On a benchtop dispensing robot the vertical axis hangs on a carriage that runs along a beam. The two don't share a hole pattern, and this part joins them.

From the common centre, across and up:

- Carriage, behind: M5 threads at ±37 across, ±48 up. 4 mm dowels on the middle line at ±48, standing 4 mm proud.
- Vertical axis, in front: its flat back is 100 mm wide. M5 screws come through it from the front at ±40.5 across, ±35 up, and reach 6.5 mm beyond its back. It has reamed holes for 4 mm dowels on the middle line at ±35, 5 mm deep.
- Both faces lie flat on this part, and the vertical axis must stand square to the beam without adjustment.
- Load: about 9 kg in all, with a 3 kg payload 87 mm in front, accelerated sideways at 2.5 m/s².
- Every millimetre of thickness moves the load further from the beam.

300 a year.

Two hole patterns on two faces call for a plain plate, milled from 6061 and anodised. It is 100 mm wide like the axis it carries, and 112 mm high, which leaves 8 mm outside the upper and lower carriage screws.

Thickness is a compromise. At 8 mm the M5 threads take the full 6.5 mm of the screws that come from the front, and the plate adds little to the overhang. The carriage screws are sunk 5.2 mm, so that their 5 mm heads lie below the face on which the vertical axis rests. That leaves 2.8 mm under each head.

Squareness comes from dowels, not from the screws' clearance. Two reamed holes 96 mm apart fit over the carriage's dowels. Two more, 70 mm apart, hold pressed dowels that stand 4 mm out for the vertical axis. All four lie on one line and are reamed right through.

CAD program (build123d, mm):

```python
"""Saddle, lying on its back: x runs across, y is the brief's up, and z points to the front from the carriage's face at z = 0."""

from typing import NamedTuple
from build123d import *

HOUSING_W = 100
EAR_U = 48
X_EARS = (-37, 37)
SADDLE_T, SADDLE_H, SADDLE_SCREWS = 8, 112, (81, 70)


def facing(origin, z_dir, x_dir=None):
    return Location(Plane(origin=origin, x_dir=x_dir, z_dir=z_dir))


UP = (0, 0, 1)
DOWN = (0, 0, -1)
THREADS = {3: 0.5, 4: 0.7, 5: 0.8, 6: 1, 8: 1.25}
CLEARANCE = {3: 3.4, 4: 4.5, 5: 5.5, 6: 6.6}
COUNTERBORE = {3: 6, 4: 8, 5: 9.5}
DOWELS = {3: (10, 4.5), 4: (10, 4), 6: (24, 14)}  # ISO 2338: length, and how far they stand proud
PRESS, SLIP, REAM_SHORT = -0.02, 0.03, 0.6  # their reamed holes, and the drilled depth that the reamer leaves
POINT = 0.3  # length of a drill's point, in diameters


class Holes(NamedTuple):
    """Like holes, drilled along way from the mouths at."""
    d: float
    depth: float
    way: tuple
    at: list
    tap: float = 0
    pitch: float = 0
    thread: float = 0
    bore: tuple = ()  # counterbore: diameter, depth
    sink: float = 0  # countersink diameter
    ream: float = 0


def tapped(m, thread, way, at, through=False, pitch=0, spare=3, **more):
    pitch = pitch or THREADS[m]
    thread, spare = (thread + 2 * pitch, 1.6) if through else (thread, spare)
    return Holes(round(m - pitch + 0.01, 1), round(thread + spare * pitch + 0.05, 1), way, at, m, pitch, round(thread, 2), **more)


def clear(m, wall, way, at, sunk=0, sink=0):
    return Holes(CLEARANCE[m], wall + 0.5, way, at, bore=(COUNTERBORE[m], sunk) if sunk else (), sink=sink)


def reamed(d, fit, depth, way, at):
    return Holes(d - 0.2, round(depth + 0.5 + REAM_SHORT, 2), way, at, sink=d + 0.8, ream=d + fit)


def pressed(d, way, at, wall=0):
    """Holes that hold dowels: blind, or through that wall."""
    return reamed(d, PRESS, wall or DOWELS[d][0] - DOWELS[d][1], way, at)


def slipped(d, way, at, wall=0):
    """Holes that go over dowels."""
    return reamed(d, SLIP, wall or DOWELS[d][1], way, at)


def grid(dx, dy, z=0, x=0, y=0):
    return [(x + i * dx / 2, y + j * dy / 2, z) for i in (-1, 1) for j in (-1, 1)]


def outline(corners, mode=Mode.ADD):
    """Adds a closed outline to the open sketch; a corner is (x, y) or (x, y, radius)."""
    face = Face(Wire.make_polygon([c[:2] for c in corners]))
    for x, y, radius in (c for c in corners if len(c) == 3):
        face = face.fillet_2d(radius, [face.vertices().sort_by_distance((x, y, 0))[0]])
    add(face, mode=mode)


def rounded(w, h, r=0):
    return [(i * w / 2, j * h / 2, r)[:3 if r else 2] for i, j in ((1, -1), (1, 1), (-1, 1), (-1, -1))]


def turned(corners):
    """A solid of revolution about z from corners (radius, z)."""
    with BuildPart(mode=Mode.PRIVATE) as part:
        with BuildSketch(Plane.XZ):
            outline(corners)
        revolve(axis=Axis.Z)
    return part.part


def drill(holes):
    """Cuts the holes from the open part."""
    for h in holes:
        r = (h.tap or h.ream or h.d) / 2
        mouth = h.bore[0] / 2 if h.bore else r
        side = [(h.sink / 2, 0), (mouth, mouth - h.sink / 2)] if h.sink else [(mouth, 0)]
        if h.bore:
            side += [(mouth, -h.bore[1]), (r, -h.bore[1])]
        if h.tap or h.ream:
            side += [(x, -(h.thread or h.depth - REAM_SHORT)) for x in (r, h.d / 2)]
        cutter = turned([(0, 0), *side, (h.d / 2, -h.depth), (0, -h.depth - POINT * h.d)])
        with Locations(*[facing(at, -Vector(h.way)) for at in h.at]):
            add(cutter, mode=Mode.SUBTRACT)


EDGE = 0.3  # broken edges of the plates
SADDLE_OUTLINE = rounded(HOUSING_W, SADDLE_H, 3)
SADDLE_HOLES = {
    "carriage": clear(5, SADDLE_T, DOWN, grid(2 * X_EARS[1], 2 * EAR_U, SADDLE_T), sunk=5.2),
    "carriage pins": slipped(4, UP, [(0, i * EAR_U, 0) for i in (-1, 1)], SADDLE_T),
    "housing": tapped(5, SADDLE_T, DOWN, grid(*SADDLE_SCREWS, SADDLE_T), through=True),
    "housing pins": pressed(4, DOWN, [(0, i * SADDLE_SCREWS[1] / 2, SADDLE_T) for i in (-1, 1)], SADDLE_T)}
corners = SADDLE_OUTLINE
t = SADDLE_T
holes = SADDLE_HOLES

with BuildPart() as part:
    with BuildSketch():
        outline(corners)
    extrude(amount=t)
    chamfer(part.edges().group_by(Axis.Z)[-1], EDGE)
    drill(holes.values())

result = part.part
```
